- The cylinder wall of an oil-free air compressor; 40,000 are needed a year.
- Datum: lower rim at z 0.
- Below: a machined seat, with ribs that centre the part within 70.2 mm.
- Above: a valve plate's flat ceiling at z 23.5, in a recess 70.2 mm across. This joint must hold 2.8 bar.
- Clamping force between the two: 1 to 7 kN. It depends on this part's height to a few hundredths of a millimetre.
- Inside: a PTFE piston cup for a 63.5 mm bore slides dry over 10 mm, 1,400 times a minute. When free it is a flat ring, 68 mm across and 0.85 mm thick; it is pushed in from above, which folds its edge up into a lip.
- Compressed air reaches about 180 °C; a fan cools the outside.

The bore must be hard and smooth for a dry cup, and the wall must shed heat. I fine-bore drawn 6061-T6 tube, hard anodise it and polish the bore to Ra 0.2.

With 70 mm outside the wall is 3.25 mm. Pressure alone stresses it to only 0.28 × 31.75 / 3.25 = 2.7 MPa, and to about 7 MPa at the thinner upper rim; the thickness serves the clamping and the seal. A rebate round the upper rim, 1.15 mm deep, takes an O-ring of 1.5 mm cord, squeezed by 23%. The land inside it is 66 mm across and carries the clamp: 7 kN on about 214 mm² is 33 MPa.

The finished height is 23.5 mm, with each coated rim held to ±0.02 mm, so the blank is faced short to allow for the coat. A lead-in at the top, 0.6 mm high and 63.9 mm across at its mouth, helps the folded cup enter. It is too small to fold the flat 68 mm ring, so the cup is pushed in through a tapered assembly ring that stands on the upper rim.

The model, in OpenSCAD:

```openscad
// Sleeve.

$fn = 192;

BORE = 63.5;
SLEEVE_D = 70;
SEAT_Z = 63.5;
CEILING_Z = 87;
LAND_D = 66;
REBATE_H = 1.15;

// The bore with its lead-in, then the outside with the O-ring's rebate.
module sleeve_profile() {
    r = BORE / 2;
    h = CEILING_Z - SEAT_Z;
    polygon([
        [r + 0.2, h],
        [r, h - 0.6],
        [r, 0],
        [SLEEVE_D / 2, 0],
        [SLEEVE_D / 2, h - REBATE_H],
        [LAND_D / 2, h - REBATE_H],
        [LAND_D / 2, h]
    ]);
}

rotate_extrude() sleeve_profile();
```
